Under the control panel on a compactor's handle we need a lower cover that protects the wiring.

Origin: the middle of the window in a 5 mm steel plate, on the plate's underside; x to the right, y to the rear, z up, square to the plate. The plate tilts with the handle, which leans 35° to the rear in use and swings up to 50° to the front.
- Window: 215.5 × 59.5 mm.
- Panel above: four posts at (±102, ±24) come through the window to z = −2. They take 4.8 × 19 mm tapping screws from below, which hold panel and cover together.
- Harness: 6 mm thick. It leaves the left handle tube's inner side, x = −196, at y = −2, z = −9. It plugs upward into the board at x = −44, z = 5.4. Its bends need a radius of 21 mm.

The cover hangs in rain and spray and vibrates. We build 2,000 a year.

The harness sets the depth. From the board at z = 5.4 it needs a 21 mm bend plus half its thickness, which reaches z = −18.6. With the tray 25 mm deep and 2.5 mm thick, the floor's inside lies at −22.5, so almost 4 mm remain.

It is moulded in PA6-GF30, a stiff plastic for a vibrating place, with sloping sides for the mould. The rim is 240 × 80 mm and covers the window with 10 mm or more to spare on every side.

Four hollow posts rise to the panel's posts and meet them at z = −2. Each has a 3 mm seat for the screw head, so 16 mm of screw is left for the panel.

A duct 32 mm wide runs left to within 0.3 mm of the tube. It is open at that end and covers the harness all the way.

Rain gets in at the duct's end and under the unsealed rim. Without a drain it can stand over 16 mm deep along the rear wall, with the handle leaning 35° to the rear. So the floor has four 6 mm drain holes at (±80, ±31), close to the front and rear walls, as the handle leans both ways. They reach within 0.4 mm of the floor's edges, and less than 0.5 mm of water stays at either lean.

The part in FreeCAD (millimetres):

```python
"""Tray."""

import math

import FreeCAD as App
import Part
from FreeCAD import Vector

SIDES = (1, -1)


def tan(angle):
    return math.tan(math.radians(angle))


DRAFT = 1
HANDLE_X = 211
LEG = 30
PANEL_Y = 2
PANEL_WALL = 2.5
TRAY = (240, 80, 25)
PANEL_SCREW = (102, 24)
TRAY_SEAT = -5  # of the screws' heads
DRAIN_D = 6
DRAIN = (80, 31)  # close to the front and rear walls, as the handle leans both ways


def box(x0, x1, y0, y1):
    return [(x0, y0), (x1, y0), (x1, y1), (x0, y1)]


def whole(half):
    """An outline from its right half, which is listed from the bottom up."""
    return half + [(-x, y) for x, y in reversed(half)]


def corners(x, y):
    return [(i * x, j * y) for i in SIDES for j in SIDES]


def clipped(length, width, cut):
    x, y = length / 2, width / 2
    return whole([(x - cut, -y), (x, cut - y), (x, y - cut), (x - cut, y)])


def inset(outline, by):
    """A counter-clockwise outline with its edges moved inward."""
    edges = []
    for p, q in zip(outline, outline[1:] + outline[:1]):
        a, b = (p[1] - q[1]) / math.dist(p, q), (q[0] - p[0]) / math.dist(p, q)
        edges.append((a, b, a * p[0] + b * p[1] + by))
    return [
        ((c * e - b * f) / (a * e - b * d), (a * f - c * d) / (a * e - b * d))
        for (a, b, c), (d, e, f) in zip(edges[-1:] + edges, edges)
    ]


def stack(outline, *levels):
    """A faceted body through levels (z, inset of the outline)."""
    rings = []
    for z, by in levels:
        points = [Vector(x, y, z) for x, y in inset(outline, by)]
        rings.append(Part.makePolygon(points + points[:1]))
    return Part.makeLoft(rings, True, True)


def drafted(outline, z0, z1, draft=DRAFT):
    """The outline at z0, narrowing toward z1."""
    return stack(outline, (z0, 0), (z1, abs(z1 - z0) * tan(draft)))


def pegs(d, z0, z1, points, draft=0):
    """Rounds of diameter d at z0, narrowing toward z1."""
    height = abs(z1 - z0)
    axis = Vector(0, 0, z1 - z0)
    if draft:
        end = d / 2 - height * tan(draft)
        return [Part.makeCone(d / 2, end, height, Vector(x, y, z0), axis) for x, y in points]
    return [Part.makeCylinder(d / 2, height, Vector(x, y, z0), axis) for x, y in points]


def tray_body(wall):
    """With the duct that covers the harness."""
    body = stack(
        clipped(*TRAY[:2], 5),
        (0, wall),
        (4 - TRAY[2] + 0.3 * wall, wall + 1),
        (wall - TRAY[2], 4.5 + 0.45 * wall),
    )
    duct = box(LEG / 2 - HANDLE_X + 0.3 - wall, -100, wall - 16 - PANEL_Y, 16 - PANEL_Y - wall)
    return body.fuse(drafted(duct, 0, wall - 21, 2))


screws = corners(*PANEL_SCREW)

result = (
    tray_body(0)
    .cut(tray_body(PANEL_WALL))
    .fuse(pegs(15, TRAY_SEAT + 3, PANEL_WALL - TRAY[2], screws, -DRAFT))
    .cut(pegs(10, TRAY_SEAT, -TRAY[2], screws, -DRAFT))
    .cut(pegs(5.2, 0, TRAY_SEAT, screws))
    .cut(pegs(DRAIN_D, 0, -TRAY[2], corners(*DRAIN)))
    .removeSplitter()
)
Part.show(result)
```
